A robot joint's cover must keep sanding dust and water-based paint mist away from the electronics. This part seals between cover and housing.

- The housing is a tube 120 mm outside with a 4.5 mm wall, cut off at 14° from square. The seal sits on that cut face.
- The cover stops 2 mm from the face, held there by its own pillars. Its rim runs from radius 57.2 mm to 61 mm.
- Those four pillars are 9 mm thick and stand at radius 50.5 mm, measured square to the tube's axis, 49° and 129° to either side of the tube's longest side. The seal must not get under them or touch them.
- The cover comes off for service and goes back on, and the seal should stay with the housing.
- It should not stand out past the tube.
- Yearly need: 150.

Closed-cell foam seals against mist at low pressure, which a light cover can supply. At 3 mm thick it is squeezed by a third in the 2 mm gap.

A round tube cut at 14° has an oval face, so a round ring would hang over in one direction and fall short in the other. The outline is 118 mm by 118/cos 14° = 121.6 mm. The inner edge is stretched in the same ratio, from 112 mm to 115.4 mm. The ring then covers 3 mm of the 4.5 mm wall.

The pillars reach out to radius 55 mm and the foam begins at 56 mm, but only at the face. Its edges stand square to the slanted face, so the top of the 3 mm foam lies 3 × sin 14° = 0.73 mm toward the tube's short side. At the two pillars 49° from the long side that takes 0.73 × cos 49° = 0.48 mm of the 1 mm gap and leaves 0.5 mm. If the foam began at 55.5 mm, where the wall does, only 0.02 mm would be left, and foam cannot be cut and stuck to that.

On the short side the squeezed foam leans 2 × sin 14° = 0.48 mm outward, and with an outline as large as the tube it would stand out by that much. With the outline at radius 59 mm it ends 60 - 59 - 0.48 = 0.5 mm inside the tube. On the long side, where it is least, the cover's rim still presses on 59 - 0.48 - 57.2 = 1.3 mm of its width, and on 0.8 mm if the foam is stuck 0.5 mm off. The flat shape is cut from sheet and stuck to the housing, where it stays when the cover comes off.

CAD program (CadQuery, mm):

```python
"""Large gasket."""

import math
import cadquery as cq

r = 60
slant = 14
lug_r = 50.5
pillar = 9
GASKET = 3

# The edges stand square to the slanted face and so lean toward the tube's short side: 1 is left to the pillars and to the tube's outside
stretch, inner, outer = 1 / math.cos(math.radians(slant)), lug_r + pillar / 2 + 1, r - 1
seal = (
    cq.Workplane("XY")
    .ellipse(outer, outer * stretch)
    .ellipse(inner, inner * stretch)
    .extrude(GASKET)
)

result = seal
```
